The shaft of a 0.9 kW servo motor carries rotor, load and encoder. x runs rearward from the mounting face; 12,000 a year.

- Output: 19 h6, x -58 to -18, for a 5 x 5 x 25 key.
- Optional seal: on 25, x -6 to 1.
- Front bearing: bore 25, x 3.15 to 20.15, held both ways; a 25 circlip goes before it.
- Rotor core: bore 30, x 34.5 to 66.5, with a tab 3.94 wide and 1.3 high. A pressed ring 4 thick lies at each end.
- Rear bearing: bore 17, x 76 to 88.
- Shield hole: 20, x 89.8 to 94.
- Encoder hub: 1:10 taper, 10 across at x 99, drawn on by an M4. Its 2 mm pin at x 104 must line up with the core's tab.
- Loads: 725 N radial at x -38, 360 N axial, 8.59 N m; 5000 rpm.

Bending governs. At the circlip groove the moment is 725 × 41 = 30 N m; on 23.9 that is 22 MPa, or about 70 MPa with a notch factor of 3. Peak torque adds only about 11 MPa, even on the 16 left under the key's way. Plain C45 is ample, so I turn it from bar.

A 32 shoulder, the largest diameter, separates front bearing and rotor, and everything else steps down from it towards both ends. Parts slide on from their own side. All seats are ground between centres, with relief grooves at the ground shoulders for the wheel.

The 25 journal has its full diameter from x -7, so the optional seal finds a ground surface along its whole width. The core seat is 30.03, a light press.

Three ways are milled in one chucking: for the key, the core's tab and the hub's pin. They lie in one line, so the encoder is clocked to the magnets. The first is open at the tip, the others to the rear.

CAD program (FreeCAD, mm):

```python
"""Shaft, built along z, which is the brief's x: z = 0 is the mounting face, and z runs rearward."""

import FreeCAD as App
import Part
from FreeCAD import Vector
from math import radians, tan

LEAD_IN = 0.5
FLANGE_T = 13.5
FRONT_SPIGOT_L = 6.5
FRONT_BEARING = (25, 62, 17, 36.6)
REAR_BEARING = (17, 40, 12, 24.4)
BEARING_PROUD = 0.15            # of its boss, so that the retainer clamps the outer ring
REAR_BEARING_AT = 76
JOURNAL_FIT = 0.004
CIRCLIP = (23.9, 1.2)           # DIN 471: groove, thickness
TIP_AT = -58
OUTPUT_D = 19
OUTPUT_L = 40
COLLAR_D = 24
COLLAR_END_AT = -8              # the ground 25 runs through the whole seal pocket
KEY = (5, 25)                   # DIN 6885 A: side, length
KEYWAY = (3, 30)                # deep, long
KEYWAY_W = KEY[0] - 0.02        # P9: the key sits tight
SHOULDER_D = 32
CORE_SEAT = 30
CORE_FIT = 0.03
CORE_KEY = (4, 1.5)             # wide, deep
STUB_D = 10                     # at the root of its taper
STUB_TAPER = 1 / 10
STUB_WAY = (2.1, 3.25)          # for the hub's pin: wide, floor's radius
STUB_L = 12
STUB_THREAD = 11
STACK_AT = 34.5
SHEET = 0.5
SHEETS = 64
BALANCE_T = 4
ENCODER_AT = 100
HUB_PIN = (2, 4)                # ISO 2338
HUB_PIN_Z = 4
STACK = SHEETS * SHEET
FLANGE_END_AT = FLANGE_T + FRONT_SPIGOT_L
RETAINER_AT = FLANGE_END_AT + BEARING_PROUD
FRONT_BEARING_AT = RETAINER_AT - FRONT_BEARING[2]
WAVE_AT = REAR_BEARING_AT + REAR_BEARING[2]
STUB_AT = ENCODER_AT - 1
SEAT_END_AT = STACK_AT + STACK + BALANCE_T + 1
HUB_PIN_AT = ENCODER_AT + HUB_PIN_Z


def section(points):
    """Half a section through the axis, from (radius, z), to be revolved."""
    corners = [Vector(r, 0, z) for r, z in points]
    return Part.Face(Part.makePolygon(corners + corners[:1]))


def tapped(d, pitch, thread, drill):
    """A blind tapped hole from z = 0 upward, with the drill's point."""
    core = (d - pitch) / 2
    profile = section([(0, 0), (d / 2, 0), (d / 2, thread), (core, thread), (core, drill), (0, drill + core * tan(radians(20)))])
    return profile.revolve(Vector(0, 0, 0), Vector(0, 0, 1), 360)


def slot(x, z, length, width, height):
    """A round-ended slot along z, centred on z, from its floor at x outward."""
    r = width / 2
    low, high = z - length / 2, z + length / 2
    a, b = Vector(x, -r, low + r), Vector(x, -r, high - r)
    c, d = Vector(x, r, high - r), Vector(x, r, low + r)
    wire = Part.Wire([
        Part.LineSegment(a, b).toShape(),
        Part.Arc(b, Vector(x, 0, high), c).toShape(),
        Part.LineSegment(c, d).toShape(),
        Part.Arc(d, Vector(x, 0, low), a).toShape(),
    ])
    return Part.Face(wire).extrude(Vector(height, 0, 0))


OUTPUT_END_AT = TIP_AT + OUTPUT_L
BALANCE_AT = STACK_AT - BALANCE_T
OUTPUT_R = OUTPUT_D / 2 - 0.003                     # h6
FRONT_JOURNAL = (FRONT_BEARING[0] + JOURNAL_FIT) / 2
REAR_JOURNAL = (REAR_BEARING[0] + JOURNAL_FIT) / 2
SEAT_R = (CORE_SEAT + CORE_FIT) / 2
CLIP_AT = FRONT_BEARING_AT - CIRCLIP[1]


def stub_radius(x):
    """The taper that centres and drives the encoder's hub."""
    return (STUB_D - STUB_TAPER * (x - STUB_AT)) / 2


STUB_END_AT = STUB_AT + STUB_L
STUB = [(stub_radius(STUB_END_AT) - LEAD_IN, STUB_END_AT), *[(stub_radius(x), x) for x in (STUB_END_AT - LEAD_IN, STUB_AT)]]
STUB_WAY_AT = HUB_PIN_AT - HUB_PIN[0] / 2 - 0.6
SHAFT_FRONT = [(OUTPUT_R - 0.8, TIP_AT), (OUTPUT_R, TIP_AT + 0.8), (OUTPUT_R, OUTPUT_END_AT), (COLLAR_D / 2 - LEAD_IN, OUTPUT_END_AT), (COLLAR_D / 2, OUTPUT_END_AT + LEAD_IN),
               (COLLAR_D / 2, COLLAR_END_AT), (FRONT_JOURNAL, COLLAR_END_AT + 1), (FRONT_JOURNAL, RETAINER_AT), (SHOULDER_D / 2 - LEAD_IN, RETAINER_AT), (SHOULDER_D / 2, RETAINER_AT + LEAD_IN)]
SHAFT_REAR = [*STUB, (6.5, STUB_AT), (7, STUB_AT - LEAD_IN), (7, WAVE_AT + 2),
              (REAR_JOURNAL - LEAD_IN, WAVE_AT + 2), (REAR_JOURNAL, WAVE_AT + 1), (REAR_JOURNAL, REAR_BEARING_AT), (11 - LEAD_IN, REAR_BEARING_AT), (11, REAR_BEARING_AT - LEAD_IN),
              (11, SEAT_END_AT), (SEAT_R - LEAD_IN, SEAT_END_AT), (SEAT_R, SEAT_END_AT - 1), (SEAT_R, BALANCE_AT), (SHOULDER_D / 2, BALANCE_AT)]
FRONT_GROOVES = [(CLIP_AT - 0.1, CIRCLIP[1] + 0.1, CIRCLIP[0] / 2), (RETAINER_AT - 1.3, 1.3, FRONT_JOURNAL - 0.25)]
REAR_GROOVES = [(REAR_BEARING_AT, 1.3, REAR_JOURNAL - 0.25), (BALANCE_AT, 1.3, SEAT_R - 0.25)]
CENTRE_HOLE = 3
REAR_CENTRE = 5

end = STUB_END_AT
profile = section([(0, TIP_AT + CENTRE_HOLE / 2 / tan(radians(30))), (CENTRE_HOLE / 2, TIP_AT), *SHAFT_FRONT, *SHAFT_REAR[::-1],
                   (REAR_CENTRE / 2, end), (0, end - REAR_CENTRE / 2 / tan(radians(30)))])
part = profile.revolve(Vector(0, 0, 0), Vector(0, 0, 1), 360)
for z, width, floor in FRONT_GROOVES + REAR_GROOVES:
    groove = section([(floor, z), (floor + 2, z), (floor + 2, z + width), (floor, z + width)])
    part = part.cut(groove.revolve(Vector(0, 0, 0), Vector(0, 0, 1), 360))
thread = tapped(4, 0.7, STUB_THREAD, STUB_THREAD + 2.5)
thread.rotate(Vector(0, 0, 0), Vector(1, 0, 0), 180)
thread.translate(Vector(0, 0, end))
part = part.cut(thread)
# the key's way is open at the tip
part = part.cut(slot(OUTPUT_D / 2 - KEYWAY[0], TIP_AT, 2 * KEYWAY[1], KEYWAY_W, KEY[0]))
# the way for the laminations' tabs is open to the rear
part = part.cut(slot(CORE_SEAT / 2 - CORE_KEY[1], SEAT_END_AT, 2 * (SEAT_END_AT - STACK_AT + CORE_KEY[0] / 2), CORE_KEY[0], CORE_KEY[0]))
# the way for the hub's pin lies in line with it, and clocks the encoder to the magnets
part = part.cut(slot(STUB_WAY[1], end, 2 * (end - STUB_WAY_AT), STUB_WAY[0], STUB_D / 2))

result = part.removeSplitter()
Part.show(result)
```
